At the inner end of a telescope's largest pull-out tube, one part has to stop the tube from leaving its collar and also block stray light. With the tube's inner end as zero and the outward pull as positive, the tube is 24.96 mm across outside, and the collar's end face, which spans 25.4 to 26.2 mm across, must be met at 2 mm; the light cone to be left free is 20 mm across here. Closed, the part sits inside a 30.5 mm bore with the front lens 3.5 mm beyond zero, and it must not come within 2 mm of the glass. The stop takes 50 N, and 1,500 are needed a year.

A shallow cup over the tube's end does both jobs. Its rim reaches 2 mm up the tube and is 26.6 mm across, so it covers the collar's whole end face. There 50 N on 32 mm² is 1.5 MPa.

The pull tries to draw the cup off the tube, so soft solder holds it. The 25.06 mm bore leaves a 0.05 mm gap, and the joint of about 140 mm² sees 0.35 MPa.

The floor is 0.8 mm thick, which keeps 2.7 mm from the glass. Its 21 mm hole clears the 20 mm light cone by 0.5 mm all round and hides the tube wall behind it.

The cup is turned from C360 brass and blackened after soldering. A 0.2 mm chamfer breaks the leading edge.

The part in OpenSCAD (millimetres):

```openscad
// Large baffle.

$fn = 96;

BREAK = 0.2;
GAP = 0.1;  // on the diameter: solder gaps and lens seats
RUN_PLAY = 0.04;  // on the diameter, off the draw: H7/f7 in its collar, so that the open spyglass droops 1 mm
LARGE_D = 25;
LIP_H = 2;
LIP_T = 0.8;
BAFFLE_T = 0.8;
LARGE_BAFFLE_HOLE = 21;

module cup(draw_d, hole) {
    outer_r = draw_d / 2 + LIP_T;
    seat_r = (draw_d - RUN_PLAY + GAP) / 2;

    rotate_extrude()
        polygon([
            [hole / 2, -BAFFLE_T],
            [outer_r - BREAK, -BAFFLE_T],
            [outer_r, -BAFFLE_T + BREAK],
            [outer_r, LIP_H],
            [seat_r, LIP_H],
            [seat_r, 0],
            [hole / 2, 0]
        ]);
}

cup(LARGE_D, LARGE_BAFFLE_HOLE);
```
